At the tail of an electric uncrewed aircraft, one piece must carry the cruise motor and its speed controller, and close the fuselage.

All heights are from the thrust line. The fuselage's end face is a rounded outline, 76 mm wide, from 39 below to 40 above, with four M4 inserts on a 44 mm square about the thrust line. Cables leave it through a slot centred 31.5 below; the leads and their plug need 22 x 9 mm.

The motor is 50 mm across and takes four M4 screws on a 30 mm circle. It gives up to 3 N m and about 70 N of thrust. The controller measures 66 x 38 x 19 mm, with two M3 holes 76 mm apart, and sheds about 25 W in cruise. It has no fan. The propeller's hub begins 60 mm behind the motor's mounting face. Rain and grass reach this area. Yearly need: 20.

The controller's heat decides the material: a plate of 6061-T6, 4.76 mm thick, is both motor mount and heat sink. It is laser-cut and painted black.

The upper part follows the fuselage's outline. Below it a tongue, 40 mm wide, reaches 135 mm under the thrust line, into the air that the propeller draws past. The controller lies flat on it, centred 89 mm below the thrust line, which keeps it clear of the motor and of the cable slot between them.

Eight 4.5 mm holes take the screws of motor and fuselage, and a 14 mm hole lies on the thrust line. The controller's two M3 holes are drilled and tapped in the plate itself, so nothing behind the tongue needs a nut. The slot is exactly 22 x 9 mm, and a grommet covers its edge.

The part in build123d (millimetres):

```python
"""Firewall. It carries the cruise motor; its tongue is the heat sink of that motor's controller.

The heights in the tables count from the aircraft's zero, 357 below the thrust line.
The part itself has its origin on the thrust line, at the fuselage's end face, with x up and z aft.
"""

import math
from bisect import bisect
from build123d import *

FUSELAGE = [(-780, 38, 318, 397, 2.3), (-666, 62, 274, 414, 2.5), (-555, 82, 241, 430, 2.6), (-430, 94, 235, 446, 2.7),
            (-200, 100, 235, 466, 2.7), (100, 100, 236, 472, 2.7), (500, 100, 238, 472, 2.6), (720, 96, 246, 468, 2.4),
            (900, 82, 263, 450, 2.2), (1050, 57, 286, 416, 2), (1160, 27, 312, 370, 2), (1216, 6, 329, 341, 2)]
TAIL_X = FUSELAGE[0][0]
THRUST_Z = 357
FIREWALL, FIREWALL_SCREWS, FIREWALL_TONGUE, CRUISE_ESC_Z = 4.76, 44, (40, 222), 268
CRUISE_SLOT, CRUISE_SLOT_Z = (22, 9), 325.5  # the cruise controller's leads and their XT60 plug pass it, before its grommet goes in
CRUISE_PCD = 30
ESC_HOLES = 76
LEFT, RIGHT = SIDES = (1, -1)
X = Vector(1, 0, 0)
Z = Vector(0, 0, 1)
SUBTRACT = Mode.SUBTRACT


def frame(origin, z=Z, x=None):
    """A place whose z runs along z, with its x as near to x as can be."""
    z = Vector(z).normalized()
    x = Vector(x) if x is not None else X if abs(z.X) < 0.9 else Z
    return Plane(origin, x_dir=x - z * x.dot(z), z_dir=z).location


def grid(dx, dy):
    return [Pos(i * dx / 2, j * dy / 2) for i in (-1, 1) for j in (-1, 1)]


def circle_of(d, start=45):
    return [Rot(0, 0, start + 90 * k) * Pos(d / 2, 0) for k in range(4)]


def eased(rows, x):
    """The row at x, on curves that pass through the given rows and never overshoot them."""
    k = min(max(bisect([r[0] for r in rows], x) - 1, 0), len(rows) - 2)

    def slope(i, c):
        p, q = ((rows[j + 1][c] - rows[j][c]) / (rows[j + 1][0] - rows[j][0]) for j in (max(i - 1, 0), min(i, len(rows) - 2)))
        return 2 * p * q / (p + q) if p * q > 0 else 0

    h = rows[k + 1][0] - rows[k][0]
    t = (x - rows[k][0]) / h
    return [(1 + 2 * t) * (1 - t) ** 2 * rows[k][c] + t * (1 - t) ** 2 * h * slope(k, c)
            + t * t * (3 - 2 * t) * rows[k + 1][c] + t * t * (t - 1) * h * slope(k + 1, c) for c in range(1, len(rows[0]))]


def hull_quarter(rows, x, side, up, inset=0.0):
    """The poles of one quarter of the ring at x, from the keel or crown to the widest line."""
    row, ahead = eased(rows, x), eased(rows, x + 0.1)
    half, low, high = (v + way * inset * math.hypot(1, (w - v) / 0.1) for v, w, way in zip(row, ahead, (-1, 1, -1)))
    full = (2 ** (-1 / row[3]) - 0.5) / 0.375
    return [Vector(x, side * half * u, (low + high + up * (high - low) * w) / 2) for u, w in ((0, 1), (full, 1), (1, full), (1, 0))]


def hull_ring(rows, x, inset=0.0):
    return Wire([Edge.make_bezier(*hull_quarter(rows, x, side, up, inset)[::side * up]) for side, up in ((1, 1), (1, -1), (-1, -1), (-1, 1))])


TAIL = frame((TAIL_X, 0, THRUST_Z), -X, Z)  # z points aft, x up
ESC_EARS = [Pos(s * ESC_HOLES / 2, 0) for s in SIDES]

width, bottom = FIREWALL_TONGUE
with BuildPart() as firewall:
    with BuildSketch():
        add(Face(Plane(TAIL).to_local_coords(hull_ring(FUSELAGE, TAIL_X))))
        with Locations((bottom - THRUST_Z, 0)):
            RectangleRounded(THRUST_Z - bottom, width, 8, align=(Align.MIN, Align.CENTER))
        Circle(7, mode=SUBTRACT)
        with Locations(circle_of(CRUISE_PCD, 0) + grid(FIREWALL_SCREWS, FIREWALL_SCREWS)):
            Circle(2.25, mode=SUBTRACT)
        with Locations((CRUISE_SLOT_Z - THRUST_Z, 0)):
            SlotOverall(*CRUISE_SLOT, rotation=90, mode=SUBTRACT)
        with Locations([Pos(CRUISE_ESC_Z - THRUST_Z, 0) * p for p in ESC_EARS]):
            Circle(1.5, mode=SUBTRACT)  # M3
    extrude(amount=FIREWALL)

result = firewall.part
```
